Shaft for a slim servo motor that drives a gearbox: 4.2 N m peak, both ways, up to 13,300 rpm. Stations are in mm from the pinion's front face.

- Pinion: 8 bore, 0 to 15.5, pressed on over a 2 x 2 x 10 key.
- Lip seal on a 10 diameter: 17.5 to 24.5.
- Front ball bearing, 10 bore: 34.5 to 42.5. It locates the shaft both ways.
- Magnet sleeve, 12 bore, bonded: 68.5 to 173.5, fitted from the rear.
- Rear ball bearing, 8 bore: 195 to 201, free to move endwise in its housing.
- Resolver rotor, 6 bore with a flat 2.6 from centre: 210.5 to 226.5, clamped by an M5 lock nut 6.2 high.
- A cover's floor stands at 236.

The maker needs 400 a year.

Everything threads on from one end or the other, so the diameters fall both ways from a 12.7 mm collar. That collar is the skin of half-inch bar and needs no turning. The steel is 42CrMo4, with all seats ground.

Forward, the 10.005 mm seat takes the front bearing against the collar, and a ring in a 9.6 mm groove locks it. The same diameter carries the seal, on a track that is induction-hardened against wear. The pinion's seat is 8.015 mm; its first 4 mm are 7.97 mm, so the pinion still turns by hand until it finds the key. At the 1.2 mm deep keyway about 6.8 mm of section remains: 16 × 4,200/(π × 6.8³) = 68 MPa.

Rearward come 11.97 mm for the bonded magnets, 8.005 mm for the bearing, and 5.98 mm with a flat that keys the resolver. The M5 thread starts inside the resolver's length, so the nut clamps it before the thread runs out. The shaft is 234 mm long.

CAD program (CadQuery, mm):

```python
"""Rotor shaft."""

import cadquery as cq

BEARING_PRESS = 0.005
FRONT_BEARING = (10, 26, 8)
REAR_BEARING = (8, 19, 6)
ROTOR_SHAFT_RING = (9.6, 1, 3.3, 1.8, 1.5, 2.4)
RING_PLAY = 0.1
GEAR_CASE_AT = 71
STACK_AT = 68
SUN_TEETH = {1: 24, 2: 22, 3: 22}
NEEDLE_CAGE = {1: (6, 9, 8), 2: (8, 11, 10), 3: (8, 11, 10)}
NEEDLE_ROWS = {1: 1, 2: 1, 3: 2}
SIDE_THICK, SIDE_RECESS, SIDE_PLAY = 1, 0.5, 0.1
SIDE_GAP = SIDE_THICK - SIDE_RECESS + SIDE_PLAY
FACE_WIDTH = {stage: NEEDLE_ROWS[stage] * cage[2] + 2 * SIDE_RECESS for stage, cage in NEEDLE_CAGE.items()}
THRUST_WASHER, FLOAT = (38, 51.1, 1), 0.05
FRONT_CHEEK = {1: 5, 2: 6, 3: 9.5}
REAR_CHEEK = {1: 3.5, 2: 3.5, 3: 9}
WINDOW_HEIGHT = {stage: width + 2 * SIDE_GAP for stage, width in FACE_WIDTH.items()}
CARRIER_LEN = {stage: FRONT_CHEEK[stage] + WINDOW_HEIGHT[stage] + REAR_CHEEK[stage] for stage in SUN_TEETH}
STAGE_GAP = THRUST_WASHER[2] + 2 * FLOAT
CARRIER_AT = {stage: STACK_AT + STAGE_GAP + sum(CARRIER_LEN[ahead] + STAGE_GAP for ahead in range(stage + 1, 4)) for stage in SUN_TEETH}
SUN_END_PLAY = 0.3
PINION_END_PLAY = 0.8  # to the first carrier's cheek; more than a sun's, since the motor's front bearing locates the pinion
SUN_AT = {stage: CARRIER_AT[stage] + FRONT_CHEEK[stage] + (PINION_END_PLAY if stage == 1 else SUN_END_PLAY) for stage in SUN_TEETH}
PINION_LEN = 15.5
PINION_BORE = 8
KEY_SIZE = 2
KEY_LEN = 10
KEY_Z = 6.5
SHAFT_KEYWAY = 1.2
GEAR_CASE_LEN = 86
MOTOR_FLANGE_AT = GEAR_CASE_AT + GEAR_CASE_LEN
FRONT_BEARING_Z = 17
STATOR_AT = 208
ROTOR_BORE = 12
END_SHIELD_AT = 326
END_SHIELD_LEN = 39
REAR_BEARING_Z = 8.5
RESOLVER_SEAT_D = 6
RESOLVER_LEN = 16
RESOLVER_FLAT = 2.6
RESOLVER_PROUD = 1
RESOLVER_Z = END_SHIELD_LEN - RESOLVER_LEN + RESOLVER_PROUD
ROTOR_SHAFT_AT = SUN_AT[1]
PINION_STOP, FRONT_STOP, MAGNET_STOP, REAR_STOP, RESOLVER_STOP, ROTOR_SHAFT_LEN = (station - ROTOR_SHAFT_AT for station in (
    SUN_AT[1] + PINION_LEN, MOTOR_FLANGE_AT + FRONT_BEARING_Z + FRONT_BEARING[2], STATOR_AT, END_SHIELD_AT + REAR_BEARING_Z, END_SHIELD_AT + RESOLVER_Z, 373.5))
ROTOR_COLLAR_D, MAGNET_SEAT_D, NUT_THREAD, THREAD_Z = 12.7, ROTOR_BORE - 0.03, 5, RESOLVER_STOP + RESOLVER_LEN - 2.5
ROTOR_GROOVE_Z, FLAT_Z = FRONT_STOP - FRONT_BEARING[2], RESOLVER_STOP + 0.5
PINION_PRESS, PINION_LEAD = 0.015, (PINION_BORE - 0.03, 4)  # on the lead (diameter, length) the pinion turns until it has found the key

# radii of the turned steps, from front to rear
lead, pinion, front, collar, magnets, rear, resolver, thread = (d / 2 for d in (
    PINION_LEAD[0], PINION_BORE + PINION_PRESS, FRONT_BEARING[0] + BEARING_PRESS, ROTOR_COLLAR_D,
    MAGNET_SEAT_D, REAR_BEARING[0] + BEARING_PRESS, RESOLVER_SEAT_D - 0.02, NUT_THREAD))

rotor_shaft_profile = [
    (0, 0),
    (lead - 0.5, 0), (lead, 0.5), (lead, PINION_LEAD[1]),
    (pinion, PINION_LEAD[1] + 0.5), (pinion, PINION_STOP),
    (front - 0.5, PINION_STOP), (front, PINION_STOP + 0.5), (front, FRONT_STOP),
    (collar - 0.2, FRONT_STOP), (collar, FRONT_STOP + 0.2), (collar, MAGNET_STOP),
    (magnets, MAGNET_STOP), (magnets, REAR_STOP - 0.5), (magnets - 0.5, REAR_STOP),
    (rear, REAR_STOP), (rear, RESOLVER_STOP - 0.3), (rear - 0.3, RESOLVER_STOP),
    (resolver, RESOLVER_STOP), (resolver, THREAD_Z - 0.2), (resolver - 0.2, THREAD_Z),
    (thread, THREAD_Z), (thread, ROTOR_SHAFT_LEN - 0.5), (thread - 0.5, ROTOR_SHAFT_LEN),
    (0, ROTOR_SHAFT_LEN),
]

shaft = cq.Workplane("XZ").polyline(rotor_shaft_profile).close().revolve(360, (0, 0, 0), (0, 1, 0))

# retaining ring groove
groove_width = ROTOR_SHAFT_RING[1] + RING_PLAY
groove = (
    cq.Workplane("XY", origin=(0, 0, ROTOR_GROOVE_Z - groove_width))
    .circle(ROTOR_COLLAR_D / 2)
    .circle(ROTOR_SHAFT_RING[0] / 2)
    .extrude(groove_width)
)

# pinion keyway
key_seat = (
    cq.Workplane("YZ", origin=(PINION_BORE / 2 - SHAFT_KEYWAY, 0, KEY_Z))
    .slot2D(KEY_LEN, KEY_SIZE, 90)
    .extrude(KEY_SIZE)
)

# resolver flat
flat = (
    cq.Workplane("XY", origin=(RESOLVER_FLAT, 0, FLAT_Z))
    .box(RESOLVER_SEAT_D, RESOLVER_SEAT_D, RESOLVER_LEN, centered=(False, True, False))
)

result = shaft.cut(groove).cut(key_seat).cut(flat)
```
